- Purpose: guards the cables that rise through the hollow swing axis of a robot, and keeps gear oil away from them.
- Datum: the base's reducer face, heights upward.
- Below: a 130 mm bore in the base, 30 mm deep. The joint must be oil-tight.
- Around it: a reducer input with a 138 mm bore, turning at up to 1,600 rpm.
- Above: a lip seal for a 130 mm shaft, from 158 to 168 mm, which turns with the turret by ±180° at 100°/s.
- Top: the turret's deck lies at 188 mm. A flat bracket on it overlaps the opening.
- Inside: two cable bundles of about 32 and 27 mm, which twist with the swing.
- Yearly need: 400.

The rotating input leaves 4 mm all round a 130 mm tube, so the outside stays at the seal's size. A 5 mm wall then leaves a 120 mm bore for the two bundles.

I turn it from C45 steel tube. The outside is ground: the foot for its press fit, the rest as a track for the seal. A lip seal needs a track of 45 HRC, which is about 420 HB. Plain S355 tube has about 190 HB at most, so the lip would wear a groove in it and let oil past to the cables. C45 can be hardened: the tube is induction-hardened to at least 45 HRC from 150 to 175 mm, which covers the seal's whole width, and ground after that.

- The foot is 130.08 mm across and 30 mm long. Pressed into the 130 mm bore, it holds the tube and shuts in the oil without screws or a gasket.
- The top ends at 185 mm, 3 mm under the deck, so the bracket lies flat.
- A slim taper outside the top leads the seal's lip on. The bore's mouth is opened by 2 mm in radius over 6 mm, so that the cables don't rub on a sharp edge.

The part in OpenSCAD (millimetres):

```openscad
// Cable tube. Z counts from the floor, 270 mm below the base's reducer face.

$fn = 360;

BASE_SEAT = 270;  // the base's reducer face
TUBE_D = 130;
TUBE_BORE = 120;
TUBE_SEAT = 30;
DECK = 458;
// ground, and pressed in oil-tight
TUBE_FOOT = TUBE_D + 0.08;
TUBE_LOW = BASE_SEAT - TUBE_SEAT;
TUBE_HIGH = DECK - 3;

// C45; the seal's track, from z = 420 to 445, is induction-hardened to at least 45 HRC and then ground
CABLE_TUBE = [
    [TUBE_BORE / 2 + 1, TUBE_LOW],
    [TUBE_D / 2 - 1, TUBE_LOW],
    [TUBE_FOOT / 2, TUBE_LOW + 3],
    [TUBE_FOOT / 2, BASE_SEAT],
    [TUBE_D / 2, BASE_SEAT],
    [TUBE_D / 2, TUBE_HIGH - 4],
    [TUBE_D / 2 - 1.5, TUBE_HIGH],
    [TUBE_BORE / 2 + 2, TUBE_HIGH],
    [TUBE_BORE / 2, TUBE_HIGH - 6],
    [TUBE_BORE / 2, TUBE_LOW + 3]
];

rotate_extrude()
    polygon(CABLE_TUBE);
```
